- This piece ends a vacuum valve's port, so that a standard clamp can join it to the line. Each valve has two; 4,000 are needed a year.
- Datum: the port face, z = 0.
- Line side: ISO 2861 KF25. Outside 40 mm, rim 3 mm thick, back sloped at 15 degrees for the clamp, recess 26.2 mm wide and 2.5 mm deep for the centring ring.
- Valve side: a pipe 28 mm outside and 25 mm inside, with its square end at z = 3.7. The joint is permanent and leak-tight.
- The clamp must seat on the whole sloped back.
- Line pressure reaches 4 bar gauge and then parts the joint with up to 500 N. Normal service is vacuum to 1e-8 mbar.

The standard settles the line side, so the choices left are the metal and the joint to the pipe. I turn the flange from 304 bar in the lathe, which leaves concentric tool marks on the sealing face, with no scratch running across the seal.

The pipe sits in a socket 28.1 mm wide that starts at z = 3.7 and is about 0.9 mm deep. That centres it without a fixture and leaves 1.2 mm of metal behind the recess. The flange bore is 25 mm like the pipe's, so the seam lies flush inside and can be fused from there without filler. No bead then stands on the sloped back where the clamp bears.

The pull of 500 N over the pipe's 125 mm² is 4 MPa. Chamfers of 0.3 mm break the edges of the rim and the recess.

The part in FreeCAD (millimetres):

```python
"""KF flange."""

import math

import FreeCAD as App
import Part
from FreeCAD import Vector

KF_D, KF_RIM, KF_TAPER = 40, 3, 15
KF_RECESS_D, KF_RECESS_H = 26.2, 2.5
TUBE_D, TUBE_BORE = 28, 25
KF_H = KF_RIM + (KF_D - TUBE_D) / 2 * math.tan(math.radians(KF_TAPER))
KF_SOCKET_Z = 3.7
WELD_PLAY = 0.1
EDGE = 0.3

flange = Part.makeCylinder(KF_D / 2, KF_RIM)
taper = Part.makeCone(KF_D / 2, TUBE_D / 2, KF_H - KF_RIM, Vector(0, 0, KF_RIM))
flange = flange.fuse(taper).removeSplitter()

bore = Part.makeCylinder(TUBE_BORE / 2, KF_H)
recess = Part.makeCylinder(KF_RECESS_D / 2, KF_RECESS_H)  # takes the KF25 centring ring
socket = Part.makeCylinder((TUBE_D + WELD_PLAY) / 2, KF_H, Vector(0, 0, KF_SOCKET_Z))
flange = flange.cut(bore).cut(recess).cut(socket).removeSplitter()

# The outer and recess edges on the bottom face
rims = [e for e in flange.Edges if abs(e.CenterOfMass.z) < 0.001]
result = flange.makeChamfer(EDGE, rims)
Part.show(result)
```
